Inside a rover's wheel motor, this piece holds the stator on a fixed steel axle and takes its 9 N m peak torque and heat. The datum is the face of the axle's 19 mm collar, outward positive. Beyond it the axle is 17 mm in diameter, with a key 5 mm wide and 12 mm long centred at 6.5 mm, standing 2 mm proud. The stator has a 46 mm bore and reaches from -26 to 8 mm; its coils end at 13 mm, and leave a circle of 54.4 mm free within them. A sensor board lies at 14 mm on M3 screws at (11, ±15.5), x pointing to the key. A 2 mm pin at radius 24.2 mm, 40° from the key, must align stator and board. A 6 mm lead leaves the axle behind the collar face and comes forward at radius 16 mm in line with the key, and its wires fan out below the board. One hundred are needed yearly.

Stator, axle and board must share one axis, so I turn the stator seat and the bore in one chucking. 6061 aluminium carries the coils' heat to the axle.

The seat is 45.9 mm in diameter and 29 mm long, which leaves a 0.05 mm adhesive gap. At 9 N m the bond sees only about 0.1 MPa. On the axle a broached keyway takes the torque: 950 N on 7 x 2 mm of key flank is about 68 MPa.

Behind the web the piece is hollow, 40.6 mm wide, so the lead can bend from the axle. It passes the web by one of three 8 mm holes. A channel 22 mm wide and 4 mm deep in the front face lets the wires fan out under the board.

A 53 mm flange stops the stator at 8 mm and carries the pin's hole. Its face at 14 mm keeps the board 1 mm clear of the coils.

The part in FreeCAD (millimetres):

```python
"""Stator carrier. The Hall board is screwed on its face. One pin through its flange, bonded with the stator, clocks that below and the board above.

The face of the axle's collar lies at z = 8, so z is 8 more than the brief's measure. z points outward, x to the key.
"""

import math
import FreeCAD as App
import Part
from FreeCAD import Vector

CARRIER_BORE = 17
KEY_W = 5
WEB_Z, CARRIER_BACK, CARRIER_HOLES, CARRIER_HOLE_D, CARRIER_PCD = (8, 18), -13, 3, 8, 32
SLOTS = 27
STATOR_D = 77
STATOR_BORE = 46
STACK = (-18, 16)
COIL_END = 5
HALL_Z = STACK[1] + COIL_END + 1
HALL_SCREWS, HALL_SEAT_R, WIRE_CHANNEL = [(11, 15.5), (11, -15.5)], 26.5, 22
TIMING_PIN_D = 2
TIMING_R = 24.2
TIMING_ANGLE = 3 * 360 / SLOTS
GLUE_GAP = 0.1


def chamfered(points):
    """Replaces each (r, z, chamfer) by the two ends of that chamfer."""
    out = []
    for k, p in enumerate(points):
        if len(p) == 2:
            out.append(p)
            continue
        for q in (points[k - 1], points[(k + 1) % len(points)]):
            share = p[2] / math.dist(p[:2], q[:2])
            out.append((p[0] + (q[0] - p[0]) * share, p[1] + (q[1] - p[1]) * share))
    return out


def half_section(points):
    """The face of a turned piece, to be revolved about z."""
    corners = [Vector(r, 0, z) for r, z in chamfered(points)]
    return Part.Face(Part.makePolygon(corners + corners[:1]))


def ring(d, count, start=0):
    return [(d / 2 * math.cos(a), d / 2 * math.sin(a)) for k in range(count) for a in [math.radians(start + 360 * k / count)]]


def holes(points, d, z, height):
    """Cylinders for round holes, from z upward."""
    return [Part.makeCylinder(d / 2, height, Vector(x, y, z)) for x, y in points]


CARRIER_OUTSIDE = [((STATOR_BORE - GLUE_GAP) / 2, CARRIER_BACK, 0.5), ((STATOR_BORE - GLUE_GAP) / 2, STACK[1]), (HALL_SEAT_R, STACK[1]), (HALL_SEAT_R, HALL_Z, 0.3)]
CARRIER_INSIDE = [(CARRIER_BORE / 2, HALL_Z, 0.3), (CARRIER_BORE / 2, WEB_Z[0], 0.6), (20.3, WEB_Z[0]), (20.3, CARRIER_BACK, 0.5)]
KEYWAY_TO, HALL_THREAD_DEPTH, HALL_HOLE_DEPTH = CARRIER_BORE / 2 + 2.3, 8, 10.5
TIMING_PIN = ring(2 * TIMING_R, 1, TIMING_ANGLE)

carrier = half_section(CARRIER_OUTSIDE + CARRIER_INSIDE).revolve(Vector(0, 0, 0), Vector(0, 0, 1), 360)

# the lead's cores fan out here
cuts = [Part.makeBox(STATOR_D, WIRE_CHANNEL, HALL_Z, Vector(-STATOR_D / 2, -WIRE_CHANNEL / 2, WEB_Z[1]))]
cuts += holes(ring(CARRIER_PCD, CARRIER_HOLES), CARRIER_HOLE_D, 0, HALL_Z)
cuts.append(Part.makeBox(KEYWAY_TO, KEY_W, WEB_Z[1], Vector(0, -KEY_W / 2, 0)))
cuts += holes(TIMING_PIN, TIMING_PIN_D, 0, HALL_Z)
cuts += holes(HALL_SCREWS, 3, HALL_Z - HALL_THREAD_DEPTH, HALL_THREAD_DEPTH)
cuts += holes(HALL_SCREWS, 2.5, HALL_Z - HALL_HOLE_DEPTH, HALL_HOLE_DEPTH)
for tool in cuts:
    carrier = carrier.cut(tool)

result = carrier.removeSplitter()
Part.show(result)
```
